Behind this cover stands a heated, pressurised binder pot that an operator refills from the rear of the machine. It closes an opening 380 mm wide and 280 mm high in a flat steel panel; all positions here are from the opening's centre. Four M6 thumb screws with 12 mm collars go into nuts in the panel at ±200 and ±150 mm. Removing the cover must trip a safety switch behind the panel, whose face lies 191 mm to one side at mid-height. The cover carries the switch's magnet, 40 × 36 × 13 mm, with its face 4 mm from the switch and two M4 threads 22 mm apart, 31 mm behind that face. Thirty are needed a year.

The cover only has to close the opening, come off by hand and always take the magnet with it. A flat sheet does that.

I make it 420 × 320 mm, so it overlaps the opening by 20 mm all round and the thumb screws sit in the middle of that lap. Their holes are 7 mm, which gives M6 some play and still leaves the 12 mm collar a seat. The corners have an 8 mm radius for the hands.

The magnet's face belongs at 191 − 4 = 187 mm, so its two screw holes lie at 187 − 31 = 156 mm, 11 mm above and below the middle. They are 4.5 mm wide. The magnet then ends 3 mm inside the opening's edge and passes through as the cover comes off.

Steel sheet 2 mm thick stays flat without folds and weighs 0.42 × 0.32 × 0.002 × 7,850 = 2.1 kg, easy to hold in one hand. It is laser-cut and powder-coated.

The model, in CadQuery:

```python
"""Pot cover. Carries the magnet of its switch. Seen from outside, y up: the opening's centre lies at (0, 245), and z = 0 lies on the panel."""

import cadquery as cq

PANEL_T = 2
SERVICE_W, SERVICE_H = 420, 320  # the cover
SERVICE_LAP = 20  # its lap over the panel
SERVICE_Z = 245  # the height of its middle
COVER_SWITCH_GAP = 4  # between the faces of switch and magnet
COVER_SWITCH_SCREWS = [(31, -11), (31, 11)]
CLEAR = {2.5: 2.9, 3: 3.4, 4: 4.5, 5: 5.5, 6: 6.6, 8: 9, 10: 11}  # clearance holes

SWITCH_X = SERVICE_W / 2 - SERVICE_LAP - 1  # from the opening's middle to the gap between switch and magnet
further = [(-(SWITCH_X - COVER_SWITCH_GAP / 2 - u), v) for u, v in COVER_SWITCH_SCREWS]  # from the opening's middle

cover = (
    cq.Workplane("XY", origin=(0, SERVICE_Z, 0))
    .box(SERVICE_W, SERVICE_H, PANEL_T, centered=(True, True, False))
    .edges("|Z")
    .fillet(8)
    .faces(">Z")
    .workplane(origin=(0, SERVICE_Z, PANEL_T))
    .rarray(SERVICE_W - SERVICE_LAP, SERVICE_H - SERVICE_LAP, 2, 2)
    .hole(7)
    .pushPoints(further)
    .hole(CLEAR[4])
)

result = cover
```
